The far end of our 25 mm bore air cylinder needs closing, with an adjustable air cushion inside. Seen from outside, slot side down, x and y run from the bore axis and depth from the barrel's end face. The barrel is 45 mm wide, with its top at y = 24.5.

Four M5 screws at 32.5 mm square, centred at y = 2, have 35 mm shanks, 14.5 mm of them in the barrel; their 9 x 4 mm heads must end flush for a mounting plate. A 4 mm dowel stands out 5 mm at (-10.5, -17). Air arrives from a 5 mm duct at (13.5, 10.7), sealed by a 5 x 1.5 O-ring. The piston's 9 mm spigot reaches 15.5 mm in, through a floating lip seal 14 mm across and 2.2 mm thick at its rim. The piston stops 5.5 mm inside the barrel. An M4 x 0.5 needle is set from the slot side; a pressed-in ring, 8 mm across and 2.2 mm thick, keeps it from coming out. The slot's band, clamp and strip, up to 10.5 mm wide, run 15.5 mm in, down to y = -20.8, and two M4 screws press on them at the clamp's studs, 4 and 11 mm in.

Supply is 8 bar; the cushion averages up to 17. Make 3,000 yearly.

There are holes and pockets from four sides, and 3,000 a year pays for a die, so the cap is cast in A380 and milled only where it seals or locates. Pockets from both faces keep the walls even; the outside has 1° of draft. The screw heads sit at 20.5 mm, which brings them flush with the 24.5 mm face.

A machined nose, 24.9 mm across and 5.5 mm long, enters the bore with an O-ring and is the piston's stop. Its 10 mm bore backs the cushion seal to within 0.5 mm of the spigot and is 17.3 mm deep, 1.8 mm beyond the tip. The seal's groove is 2.9 mm wide, so the seal can lift 0.7 mm; supply air then passes round it into a 4 mm wide vent slot.

One 5 mm cross drilling joins duct, needle and cushion bore. A 6 mm ball pressed into a 5.9 mm seat closes its mouth. A 1.5 mm hole bleeds trapped air to the needle. The pocket for band and clamp is 13.2 mm wide and 16 mm deep. Its 2.1 mm inner corners would foul the edges of a full-width band's thin lips by up to 0.5 mm, and the needle's bore, 0.9 mm from the pocket's side, leaves no room to widen it for them. So the band's designer is asked to trim the band to 8 mm wide over its last 15.5 mm, which clears the corners. The nose's O-ring sits 1.7 mm inside the barrel, where the lips keep their full width.

The model, in FreeCAD:

```python
"""End cap."""

import FreeCAD as App
import Part
from FreeCAD import Vector
from math import radians, tan

WIDTH = 45
MID_Y = 2  # the middle of the cap screws lies this far above the bore's axis
TOP_Y = MID_Y + WIDTH / 2
SIDE_X = WIDTH / 2
SCREW_SQUARE = 32.5
SCREW_SPOTS = [(i * SCREW_SQUARE / 2, MID_Y + j * SCREW_SQUARE / 2) for i, j in ((-1, 1), (1, 1), (1, -1), (-1, -1))]
BARREL_CORNER = 3
DUCT, DUCT_D = (-13.5, 10.7), 5  # as seen from the barrel's other end; in this cap the duct lies at x = 13.5
DOWEL = (-10.5, -17)
DOWEL_L = 12
DOWEL_IN = 7
DOWEL_HOLE = 4.1
DOWEL_ROOM = DOWEL_L - DOWEL_IN + 1  # the floor of the cap's hole keeps the dowel in the barrel
CAP_L, CAP_FACE = 25, 24.5
CAP_BOTTOM_Y, CAP_BEVEL = -26.5, (3, 7)
DRAFT_OUT, DRAFT_IN, DRAFT_DEEP = 1, 3, 2.2
HEAD_RECESS_D, HEAD_SEAT, RECESS_OPEN = 10.6, 20.5, 1.25
SCREW_HOLE, SCREW_NECK_HOLE, SCREW_NECK_Z = 5.5, 6.6, 10.5
NOSE_D, NOSE_L, NOSE_LEAD = 24.9, 5.5, 0.5
NOSE_GROOVE_D, NOSE_GROOVE_Z, NOSE_GROOVE_W = 22.6, -1.7, 2  # O-ring 22.5 x 1.5
CUSHION_BORE, CUSHION_DEPTH = 10, 17.3  # backs the cushion seal to within 0.5 of the spigot
MOUTH_D, MOUTH_LEAD, RELIEF_Z = 12, 0.4, (4, 10)  # the bore is this wide before the seal, and again where the passages meet it
SEAL_GROOVE_D, SEAL_GROOVE_Z, SEAL_GROOVE_W = 15, -0.8, 2.9
VENT_L, VENT_W, VENT_DEEP, VENT_RIM = 19, 4, 4.4, 0.8  # lets the supply past the lifted cushion seal and the seated piston
DUCT_SEAT_D, DUCT_SEAT_DEEP = 8, 1.15  # O-ring 5 x 1.5
POCKET_W, POCKET_Y, POCKET_DEEP, POCKET_R, POCKET_LEAD = 13.2, -21.7, 16, 2.1, 0.5  # takes clamp, strip and the band's end, which must be trimmed to 8 wide to clear the inner corners
CORE_R, CORE_RING_D = 0.8, 25.8
LOW_CORES = [(-6.3, 6.3, -20.4, -11.9, 22), (13.8, 18.8, -23, -18.8, 18), (-18.4, -13.4, -24, -19.4, 18)]  # cored pockets of the joint face
FAR_CORES = [*LOW_CORES, (13.3, 20, -9.5, 2.8, 11.5), (6.6, 11.6, 15.2, 22, 5.5), (-11.6, 8.3, 12, 18, 5)]
CLAMP_SCREWS_Z = (4, 11)
CLAMP_THREAD = 4
CROSS_Z = 7  # level of the needle and its cross drillings
NEEDLE_X = 10
NEEDLE_THREAD = 4
NEEDLE_SPOT, NEEDLE_BORE, NEEDLE_TAP_Y, NEEDLE_ROOM = (8, -24), (5, -14), -6, (3.5, 0.8)  # diameter and end
NEEDLE_SEAT_D, NEEDLE_LEAD_D, BLEED_D = 2.5, 5.8, 1.5
PASSAGE_D, PASSAGE_PAST = 5, 3  # the cross passages end this far past the bore's axis
NOTCH_W, NOTCH_Z, NOTCH_Y = 14.6, 8, 12.5
SIDE_NOTCH_X, SIDE_NOTCH_Z = 11, 15
FAR_BLEED, FAR_PASSAGE_Y, FAR_DUCT_END = (9.3, -1.5), 7.4, CROSS_Z + DUCT_D / 2
FACE_CORES = [(-19.5, -8, -7.8, 11, 4), (-6.5, 9, -11, 10.5, 20.8)]  # pockets that even the walls from the outer face
FACE_PINS = [(6.3, -8.3, 4.6, 13), (6.3, 7.8, 4.6, 13), (10.6, 12.3, 3.8, 12)]  # round ones: x, y, diameter, depth
BALL_SEAT_D = 5.9
BALL_SEAT_X = 17.5
DRILL_POINT = 140
X, Y, Z = Vector(1, 0, 0), Vector(0, 1, 0), Vector(0, 0, 1)


def outline(corners, z, inset=0):
    """A convex wire at height z, counterclockwise through (x, y) or (x, y, corner radius), drawn in by inset."""
    count = len(corners)
    points = [Vector(c[0], c[1], z) for c in corners]
    turns = []
    for i, (x, y, *radius) in enumerate(corners):
        before = (points[i] - points[i - 1]).normalize()
        after = (points[(i + 1) % count] - points[i]).normalize()
        a, b = Z.cross(before), Z.cross(after)
        inward = (a + b) * (1 / (1 + a.dot(b)))
        corner = points[i] + inward * inset
        if radius:
            r = radius[0] - inset
            centre = corner + inward * r
            turns.append((centre - a * r, centre - (a + b).normalize() * r, centre - b * r))
        else:
            turns.append((corner,))
    edges = []
    for i, turn in enumerate(turns):
        if len(turn) == 3:
            edges.append(Part.Arc(*turn).toShape())
        edges.append(Part.LineSegment(turn[-1], turns[(i + 1) % count][0]).toShape())
    return Part.Wire(edges)


def drafted(corners, z, height, taper):
    """A block on an outline at z that narrows towards z + height."""
    inset = abs(height) * tan(radians(taper))
    return Part.makeLoft([outline(corners, z), outline(corners, z + height, inset)], True, True)


def slot(length, r, z):
    """A wire at height z round two centres that lie length apart along x."""
    x = length / 2
    return Part.Wire([
        Part.LineSegment(Vector(-x, -r, z), Vector(x, -r, z)).toShape(),
        Part.Arc(Vector(x, -r, z), Vector(x + r, 0, z), Vector(x, r, z)).toShape(),
        Part.LineSegment(Vector(x, r, z), Vector(-x, r, z)).toShape(),
        Part.Arc(Vector(-x, r, z), Vector(-x - r, 0, z), Vector(-x, -r, z)).toShape(),
    ])


def both_sides(half):
    """The corners of an outline that is symmetric about x = 0, from those on the right."""
    return half + [(-x, *rest) for x, *rest in reversed(half)]


def drill(at, way, d, depth, point=True):
    """A drilled hole from its mouth at `at` along `way`."""
    hole = Part.makeCylinder(d / 2, depth, at, way)
    if point:
        hole = hole.fuse(Part.makeCone(d / 2, 0, d / 2 / tan(radians(DRILL_POINT / 2)), at + way * depth, way))
    return hole


def countersink(at, way, d, depth):
    """A 90 degree lead-in of d across."""
    return Part.makeCone(d / 2, d / 2 - depth, depth, at, way)


def turned(profile):
    """A body of revolution about z through (radius, z)."""
    points = [Vector(0, r, z) for r, z in profile]
    return Part.Face(Part.makePolygon(points + points[:1])).revolve(Vector(0, 0, 0), Z, 360)


def cut_out(body, tools):
    for tool in tools:
        body = body.cut(tool)
    return body.removeSplitter()


def core_out(corners, floor):
    """A drafted pocket from a cap's outer face down to z = floor."""
    return drafted(corners, CAP_FACE, floor - CAP_FACE, DRAFT_IN)


def joint_cores(pockets):
    """The die's cores that even a cap's walls from the joint face, round the nose: (x, x, y, y, depth) each."""
    ring = Part.makeCone(CORE_RING_D / 2, CORE_RING_D / 2 + CAP_L * tan(radians(DRAFT_DEEP)), CAP_L)
    cores = []
    for left, right, low, high, depth in pockets:
        core = drafted([(left, low), (right, low), (right, high), (left, high)], 0, depth, DRAFT_DEEP)
        core = core.makeFillet(CORE_R, [e for e in core.Edges if e.CenterOfMass.z > 0.1])
        cores.append(core.cut(ring))
    return cores


def cap_body():
    """The cast block, with its four screw recesses: the upper two open to the corners, the lower two to the sides."""
    section = both_sides([(SIDE_X - CAP_BEVEL[0], CAP_BOTTOM_Y, 1.5), (SIDE_X, CAP_BOTTOM_Y + CAP_BEVEL[1], 1.5), (SIDE_X, TOP_Y, BARREL_CORNER)])
    body = drafted(section, 0, CAP_FACE, DRAFT_OUT)
    tools = []
    for x, y in SCREW_SPOTS:
        recess = Part.makeCone(HEAD_RECESS_D / 2 - (CAP_FACE - HEAD_SEAT) * tan(radians(DRAFT_IN)), HEAD_RECESS_D / 2,
                               CAP_FACE - HEAD_SEAT, Vector(x, y, HEAD_SEAT), Z)
        if x < 0:  # keeps the cone's seam in the opening
            recess.rotate(Vector(x, y, 0), Z, 180)
        tools.append(recess)
        way = 1 if x > 0 else -1
        low, high = (y - RECESS_OPEN, y + HEAD_RECESS_D) if y > 0 else (y - HEAD_RECESS_D / 2 + 0.3, y + RECESS_OPEN)
        left, right = sorted((x - way * RECESS_OPEN * (y > 0), x + way * HEAD_RECESS_D))
        tools.append(core_out([(left, low), (right, low), (right, high), (left, high)], HEAD_SEAT))
    return cut_out(body, tools)


def end_cap_casting():
    tools = [core_out(both_sides([(NOTCH_W / 2, NOTCH_Y, 2), (NOTCH_W / 2, TOP_Y + 3)]), NOTCH_Z)]
    low, high = MID_Y - NOTCH_W / 2, MID_Y + NOTCH_W / 2
    tools.append(core_out([(SIDE_NOTCH_X, low, 2), (SIDE_X + 3, low), (SIDE_X + 3, high), (SIDE_NOTCH_X, high, 2)], SIDE_NOTCH_Z))
    for left, right, low, high, floor in FACE_CORES:
        tools.append(core_out([(left, low, 2), (right, low, 2), (right, high, 2), (left, high, 2)], floor))
    for x, y, d, depth in FACE_PINS:
        tools.append(Part.makeCone(d / 2 - depth * tan(radians(DRAFT_IN)), d / 2, depth, Vector(x, y, CAP_FACE - depth), Z))
    return cut_out(cap_body(), tools + joint_cores(FAR_CORES))


def band_pocket():
    pocket = Part.makeBox(POCKET_W, -POCKET_Y, POCKET_DEEP, Vector(-POCKET_W / 2, POCKET_Y, 0))
    pocket = pocket.cut(Part.makeCylinder(NOSE_D / 2, POCKET_DEEP))
    return pocket.makeFillet(POCKET_R, [e for e in pocket.Edges if e.BoundBox.ZLength > POCKET_DEEP / 2])


def machine_cap(cap, duct, duct_end, bleed, seat_end):
    """Machines the nose, cushion bore, screw and dowel holes, band pocket, duct and needle valve."""
    nose, groove = NOSE_D / 2, NOSE_GROOVE_D / 2
    cap = cap.fuse(turned([
        (0, 0), (nose, 0), (nose, NOSE_GROOVE_Z), (groove, NOSE_GROOVE_Z), (groove, NOSE_GROOVE_Z - NOSE_GROOVE_W), (nose, NOSE_GROOVE_Z - NOSE_GROOVE_W),
        (nose, NOSE_LEAD - NOSE_L), (nose - NOSE_LEAD, -NOSE_L), (0, -NOSE_L)])).removeSplitter()

    bore, mouth, seal = CUSHION_BORE / 2, MOUTH_D / 2, SEAL_GROOVE_D / 2
    tools = [turned([
        (0, CUSHION_DEPTH), (bore, CUSHION_DEPTH), (bore, RELIEF_Z[1]), (mouth, RELIEF_Z[1]), (mouth, RELIEF_Z[0]), (bore, RELIEF_Z[0]),
        (bore, SEAL_GROOVE_Z), (seal, SEAL_GROOVE_Z), (seal, SEAL_GROOVE_Z - SEAL_GROOVE_W), (mouth, SEAL_GROOVE_Z - SEAL_GROOVE_W),
        (mouth, MOUTH_LEAD - NOSE_L), (mouth + MOUTH_LEAD, -NOSE_L), (0, -NOSE_L)])]
    tools.append(Part.makeBox(VENT_W, NOSE_D + 1, VENT_RIM, Vector(-VENT_W / 2, -(NOSE_D + 1) / 2, -NOSE_L)))
    vent = Part.Face(slot(VENT_L - VENT_W, VENT_W / 2, -NOSE_L)).extrude(Z * VENT_DEEP)
    vent.rotate(Vector(0, 0, 0), Z, 90)
    tools.append(vent)

    for x, y in SCREW_SPOTS:
        tools.append(drill(Vector(x, y, HEAD_SEAT), -Z, SCREW_HOLE, HEAD_SEAT, point=False))
        tools.append(drill(Vector(x, y, HEAD_SEAT), -Z, SCREW_NECK_HOLE, HEAD_SEAT - SCREW_NECK_Z))

    tools.append(band_pocket())
    # leads the strip's end in
    length, r = POCKET_W - 2 * POCKET_R, POCKET_R + POCKET_LEAD
    lead = Part.makeLoft([slot(length, r, 0), slot(length, r - 2 * POCKET_LEAD, 2 * POCKET_LEAD)], True, True)
    lead.translate(Vector(0, POCKET_Y + POCKET_R, 0))
    tools.append(lead)

    tools.append(drill(Vector(*DOWEL, 0), Z, DOWEL_HOLE, DOWEL_ROOM))
    tools.append(drill(Vector(*duct, 0), Z, DUCT_SEAT_D, DUCT_SEAT_DEEP, point=False))
    tools.append(drill(Vector(*duct, 0), Z, DUCT_D, duct_end))
    tools.append(drill(Vector(*bleed, -NOSE_L), Z, BLEED_D, NOSE_L + CROSS_Z + BLEED_D / 2))
    for z in CLAMP_SCREWS_Z:
        tools.append(drill(Vector(0, CAP_BOTTOM_Y, z), Y, CLAMP_THREAD, POCKET_Y - CAP_BOTTOM_Y + 1, point=False))

    needle = Vector(NEEDLE_X, CAP_BOTTOM_Y, CROSS_Z)
    for d, end in ((NEEDLE_SPOT[0], NEEDLE_SPOT[1] - 0.5), (NEEDLE_SPOT[0] - 0.2, NEEDLE_SPOT[1]), (NEEDLE_THREAD, NEEDLE_TAP_Y)):
        tools.append(drill(needle, Y, d, end - CAP_BOTTOM_Y, point=False))
    for d, end in (NEEDLE_BORE, NEEDLE_ROOM, (NEEDLE_SEAT_D, seat_end)):
        tools.append(drill(needle, Y, d, end - CAP_BOTTOM_Y))
    tools.append(countersink(Vector(NEEDLE_X, NEEDLE_SPOT[1], CROSS_Z), Y, NEEDLE_LEAD_D, 1))
    return cut_out(cap, tools)


cap = machine_cap(end_cap_casting(), (-DUCT[0], DUCT[1]), FAR_DUCT_END, FAR_BLEED, FAR_PASSAGE_Y - 1)
passage = Vector(SIDE_X, FAR_PASSAGE_Y, CROSS_Z)  # joins the duct, the needle and the cushion bore
cap = cut_out(cap, [
    drill(passage, -X, PASSAGE_D, SIDE_X + PASSAGE_PAST),
    drill(passage, -X, BALL_SEAT_D, SIDE_X - BALL_SEAT_X, point=False),
])

result = cap
Part.show(result)
```
